This is the left half of the outer head of a large display dinosaur, upper jaw included, for outdoor use; 20 a year. The datum is the jaw hinge, x forward along the upper lip, z up, y from the middle plane. The sculpted head runs from x = 60, where it meets the neck's skin, to 882 mm, and is up to about 215 mm wide on this side. The other half joins at y = 0. Inside, steel hoops at about x = 500 and 680 carry it, their corners 26 mm under the smooth form, before hollows and folds are sculpted into it; in the hollow on the side of the snout about 10 mm of foam is left over the bar. A 52 mm eyeball sits at x = 395, y = 124, z = 100, with a lid that sweeps at a radius of 30 mm. The lower jaw's rear lip, 144 mm from the middle, shuts up inside the cheek. A mechanic must reach the jaw's drive and the eyes from this side, through an opening that a pressed-in foam hatch, 4 mm larger all round, shuts against rain. The head swings and nods, so weight counts.

Weight at the end of a neck costs motor torque, so the half is a foam shell with a 30 mm wall under its smooth form, solid only near the tip of the snout. The sculpted hollows thin the wall to about 10 mm on the side of the snout and 12 mm at the eye's rim, and the slot in the cheek leaves only about 7 to 10 mm at the lip from x = 320 to 385. Self-skinning foam is poured in a two-part mould and coated with silicone against rain.

The hoops' corners sink 4 mm into the wall, which gives the glue a bed. The mould opens sideways from the middle plane, so hollows that would lock it along crown or lip are filled. Brow, cheek and wrinkles are in the mould and need no carving.

The eye's opening has a radius of 33 mm, 3 mm clear of the lid. Inside the cheek a slot reaches 149 mm from the middle, so the jaw's lip shuts with 5 mm to spare. Behind the eye a rounded opening of 230 x 170 mm gives access to the drive and the eyes. The lower edge follows the lip line and leaves the mouth open for its lining.

The part in CadQuery (millimetres):

```python
"""Left skull skin."""

import math
import cadquery as cq

EYE = (395, 124, 100)  # in the head's frame: origin on the jaw hinge, x along the upper lip


def pairwise(items):
    return list(zip(items, items[1:]))


def polar(length, angle, start=(0, 0)):
    return start[0] + length * math.cos(math.radians(angle)), start[1] + length * math.sin(math.radians(angle))


def polygon(points):
    return cq.Face.makeFromWires(cq.Wire.makePolygon([cq.Vector(*p) for p in points], close=True))


def side_view(half=500):
    """A workplane for a side view that is drawn out to both sides, by twice the half."""
    return cq.Workplane("XZ", origin=(0, half, 0))


SKULL = [
    (60, 245, 60, -175, 192, 2.3, 3.2, 0.6),
    (130, 245, 130, -150, 190, 2.3, 3.4, 0.62),
    (205, 222, 205, -150, 188, 2.4, 3.4, 0.64),
    (290, 240, 290, -190, 186, 2.6, 3.4, 0.62),
    (370, 246, 370, -205, 172, 3.0, 3.4, 0.6),
    (450, 228, 450, -175, 152, 3.0, 3.4, 0.62),
    (520, 196, 520, -158, 132, 2.6, 3.4, 0.68),
    (610, 184, 610, -160, 124, 2.4, 3.4, 0.7),
    (700, 158, 700, -170, 118, 2.3, 3.4, 0.7),
    (780, 122, 780, -160, 108, 2.3, 3.2, 0.7),
    (835, 70, 835, -145, 88, 2.3, 3.0, 0.66),
    (868, 18, 868, -125, 58, 2.2, 2.6, 0.6),
    (882, -30, 882, -95, 22, 2.0, 2.0, 0.5),
]
UPPER_LIP = [(60, -123), (110, -105), (165, -86), (230, -96), (275, -122), (320, -158), (410, -135), (500, -106), (615, -110), (720, -123), (790, -106), (835, -91), (860, -84)]
SKULL_RELIEF = [
    (-30, 52, [EYE[::2]]),
    *[(high, 11, [polar(radius, angle, EYE[::2]) for angle in range(0, 361, 30)]) for high, radius in ((8, 46), (7, 80))],
    *[(7, 11, [(x, z), (x - 25, z - 75)]) for x, z in ((600, 130), (655, 115), (710, 90))],
    (30, 38, [(325, 190), (390, 212), (465, 180)]),
    (-20, 50, [(545, 55), (700, 15)]),
    (26, 65, [(190, 10), (290, -50)]),
    (-14, 36, [(220, 130), (270, 150)]),
    (8, 22, [(510, -85), (720, -100), (840, -65)]),
    (-14, 22, [(815, 15), (835, -5)]),
    *[(24, 24, [p]) for p in ((585, 160), (655, 144), (718, 120), (770, 90))],
]
SECTION_POINTS = 30
WRINKLE = 1  # half the depth of the scored wrinkles
HEAD_WALL = 30


def course(rows):
    """The run to each row, and the row at any run, on curves that never overshoot."""
    steps = [(math.dist(a[:2], b[:2]) + math.dist(a[2:4], b[2:4])) / 2 for a, b in pairwise(rows)]
    marks = [0]
    for step in steps:
        marks.append(marks[-1] + step)
    rates = [[(v - u) / h for u, v in zip(a, b)] for (a, b), h in zip(pairwise(rows), steps)]
    slopes = [rates[0], *([2 * p * q / (p + q) if p * q > 0 else 0 for p, q in zip(a, b)] for a, b in pairwise(rates)), rates[-1]]

    def row(run):
        k = min(max(sum(mark <= run for mark in marks) - 1, 0), len(steps) - 1)
        t, h = (run - marks[k]) / steps[k], steps[k]
        return [(1 + 2 * t) * (1 - t) ** 2 * a + t * (1 - t) ** 2 * h * p + t * t * (3 - 2 * t) * b + t * t * (t - 1) * h * q for a, b, p, q in zip(rows[k], rows[k + 1], slopes[k], slopes[k + 1])]

    return marks, row


def run_to(marks, number):
    k = min(int(number), len(marks) - 2)
    return marks[k] + (marks[k + 1] - marks[k]) * (number - k)


def row_at(rows, number):
    """The section at a row's number, or between two rows."""
    marks, row = course(rows)
    return row(run_to(marks, number))


def on_row(row, turn, lift=0.0):
    """The point of a section on the -y side, from the back (turn 0) round to the belly (1), lifted off the skin."""
    bx, bz, fx, fz, width, full_back, full_belly, widest = row
    depth = math.hypot(fx - bx, fz - bz)
    c, s = math.cos(math.pi * turn), abs(math.sin(math.pi * turn))
    reach, n = (widest * depth, full_back) if c > 0 else ((1 - widest) * depth, full_belly)
    r = (abs(c) ** n + s**n) ** (-1 / n)
    along, sideways = math.copysign(abs(c) ** (n - 1), c) / reach, s ** (n - 1) / width
    out = lift / math.hypot(along, sideways)
    t = widest - (reach * r * c + out * along) / depth
    return (bx + (fx - bx) * t, -(width * r * s + out * sideways) * (0 < turn < 1), bz + (fz - bz) * t)


def raised(relief, x, z):
    """How far the muscles and folds lift the skin at that place."""
    total = 0
    for height, width, line in relief:
        gaps = [math.dist((x, z), line[0])]
        for (ax, az), (bx, bz) in pairwise(line):
            t = min(max(((x - ax) * (bx - ax) + (z - az) * (bz - az)) / ((bx - ax) ** 2 + (bz - az) ** 2), 0), 1)
            gaps.append(math.dist((x, z), (ax + t * (bx - ax), az + t * (bz - az))))
        total += height * math.exp(-((min(gaps) / width) ** 2))
    return total


def on_skin(row, turn, lift=0.0, relief=()):
    return on_row(row, turn, lift + raised(relief, *on_row(row, turn)[::2]) * min(row[4] / 60, 1))


def drafted(line):
    """A line of the skin with every hollow filled that would lock the mould along back or belly."""
    way = (cq.Vector(*line[-1]) - cq.Vector(*line[0])).normalized()
    points, middle = [cq.Vector(*p) for p in line], len(line) // 2
    for k, sense in [(k, -1) for k in range(middle - 1, -1, -1)] + [(k, 1) for k in range(middle + 1, len(line))]:
        step = points[k] - points[k - sense]
        points[k] = points[k] + way * (sense * max(0.03 * abs(step.y) - sense * step.dot(way), 0))
    return [point.toTuple() for point in points]


def wrinkled(rows, step, points, relief, wrinkle=WRINKLE):
    """The crests and furrows of the skin, each as a line of points."""
    marks, row = course(rows)
    end = marks[-1]
    count = max(round(end / step), 1)
    lines = []
    for i in range(count + 1):
        run, free = end * i / count, min(i, count - i, 4) / 4
        line = []
        for j in range(points + 1):
            turn = j / points
            here = row(run + free * step * 0.45 * math.sin(7 * turn + i * 0.3) * math.sin(math.pi * turn) ** 2)
            scored = wrinkle * (-1) ** i * math.cos(5 * turn + 0.45 * i + 1.5 * math.sin(0.8 * i))
            line.append(on_skin(here, turn, scored * (free > 0) * min(here[4] / 45, 1), relief))
        lines.append(drafted(line))
    return lines


def lining(rows, first, last, wall, count):
    """Smooth lines under the skin."""
    sections = [row_at(rows, first + (last - first) * k / count) for k in range(count + 1)]
    return [drafted([on_row(row, j / SECTION_POINTS, -wall) for j in range(SECTION_POINTS + 1)]) for row in sections]


def faceted(lines, ends):
    """A solid whose skin runs from line to line in facets, each about as large as a big scale; simplified."""
    faces = list(ends)
    for near, far in pairwise(lines):
        for (a, b), (d, c) in zip(pairwise(near), pairwise(far)):
            faces += [(a, b, c), (a, c, d)] if math.dist(a, c) < math.dist(b, d) else [(a, b, d), (b, c, d)]
    return cq.Solid.makeSolid(cq.Shell.makeShell([polygon(face) for face in faces]))


def half_body(lines):
    """Between the plane y = 0 and lines that start and end on it."""
    return faceted(lines, [lines[0], lines[-1], [line[0] for line in lines] + [line[-1] for line in lines[::-1]]])


HEAD_HATCH = (90, -10, 320, 160, 30)  # jaw drive and eyes; the opening's corners and radius
EYE_SOCKET = 33
CHEEK_SLOT = 149

outside = half_body(wrinkled(SKULL, step=14, points=34, relief=SKULL_RELIEF))

room = half_body(lining(SKULL, 0, 9.5, HEAD_WALL, 10))
slot = (
    side_view(CHEEK_SLOT)
    .polyline([(30, 10), (30, -300), (385, -300), (385, -90), (200, 10)])
    .close()
    .extrude(2 * CHEEK_SLOT)
)

mouth = (
    side_view()
    .polyline([(30, -134), *UPPER_LIP, (900, -72), (900, -300), (30, -300)])
    .close()
    .extrude(1000)
)
eye = side_view().moveTo(*EYE[::2]).circle(EYE_SOCKET).extrude(1000)

x0, z0, x1, z1, corner = HEAD_HATCH
hatch = (
    side_view()
    .moveTo((x0 + x1) / 2, (z0 + z1) / 2)
    .rect(x1 - x0, z1 - z0)
    .extrude(1000)
    .edges("|Y")
    .fillet(corner)
)

piece = outside.cut(room, slot.val(), mouth.val(), eye.val(), hatch.val())

result = cq.Workplane(obj=piece).mirror("XZ")
```
